An idler wheel at the front of a rubber track runs in a fork, and this is one of the fork's two sides. Measured from the idler's axis, the fork's cross plate lies 181 to 189 mm behind; it is 84 mm high and its middle is 6 mm lower than the axis. The wheel's dead axle butts against the cheek's inner face and is held by an M10 screw with a 30 mm washer outside. A road wheel of 80 mm radius turns 249 mm behind and 145.5 mm below the axis, in the cheek's own plane, and comes 45 mm nearer when the track is slackened. Each cheek takes up to 2.35 kN rearward. Stones and mud get in. 800 a year.

The force runs nearly straight from the axle to the cross plate, so a flat plate does the job. It is laser-cut from 6 mm S235. At the 11 mm screw hole, (64 - 11) x 6 = 318 mm² carries 2.35 kN, which is 7 MPa. The thickness is there for knocks from the side.

Round the axle the plate has a 32 mm radius, which leaves 17 mm all round the washer. It widens to 104 mm at the back and runs 10 mm past the cross plate above and below, and 6 mm behind it. Those margins are seats for fillet welds.

The rear corners are rounded by 8 mm. With the idler drawn fully back, the lower one still clears the road wheel by 9 mm. The cheek is symmetrical through its thickness, so one cut part serves on either side.

The model, in build123d:

```python
"""Fork cheek."""

from functools import cache
from math import asin, atan2, cos, degrees, hypot, radians, sin
from build123d import *

CUT = Mode.SUBTRACT
CHEEK = 6
CLEAR = {3: 3.4, 4: 4.5, 5: 5.5, 6: 6.6, 8: 9, 10: 11, 12: 13, 16: 17, 20: 21}  # clearance holes
BEAM_TOP = 232
IDLER_X = 679
IDLER_Z = 263
FORK_X = 490
FORK_H = 92
TENSION_LUG_W = 50
FORK_Z = BEAM_TOP + TENSION_LUG_W / 2


def polar(r, angle, centre=(0, 0)):
    return centre[0] + r * cos(radians(angle)), centre[1] + r * sin(radians(angle))


def tangents(circles):
    """The straight runs of a band laid anticlockwise round (x, y, r); a negative r lies outside the band."""
    runs = []
    for (x, y, r), (u, v, q) in zip(circles, circles[1:] + circles[:1]):
        way = degrees(atan2(v - y, u - x) + asin((r - q) / hypot(u - x, v - y)))
        runs.append((polar(r, way - 90, (x, y)), polar(q, way - 90, (u, v)), way))
    return runs


def band(circles):
    """That band as a closed wire."""
    runs, edges = tangents(circles), []
    for (a, b, way), (c, _, _), (_, _, r) in zip(runs, runs[1:] + runs[:1], circles[1:] + circles[:1]):
        edges.append(Edge.make_line(a, b))
        if r:
            edges.append(Edge.make_tangent_arc(b, polar(1, way), c))
    return Wire(edges)


def outline(circles):
    with BuildSketch() as sketch:
        add(Face(band(circles)))
    return sketch.sketch


@cache
def make_fork_cheek():
    back = FORK_X - IDLER_X
    with BuildPart() as cheek:
        with BuildSketch(Plane.XZ):
            add(outline([(back + 2, FORK_Z - IDLER_Z + FORK_H / 2 - 2, 8), (back + 2, FORK_Z - IDLER_Z - FORK_H / 2 + 2, 8), (0, 0, 32)]))
            Circle(CLEAR[10] / 2, mode=CUT)
        extrude(amount=CHEEK / 2, both=True)
    return cheek.part


result = make_fork_cheek()
```
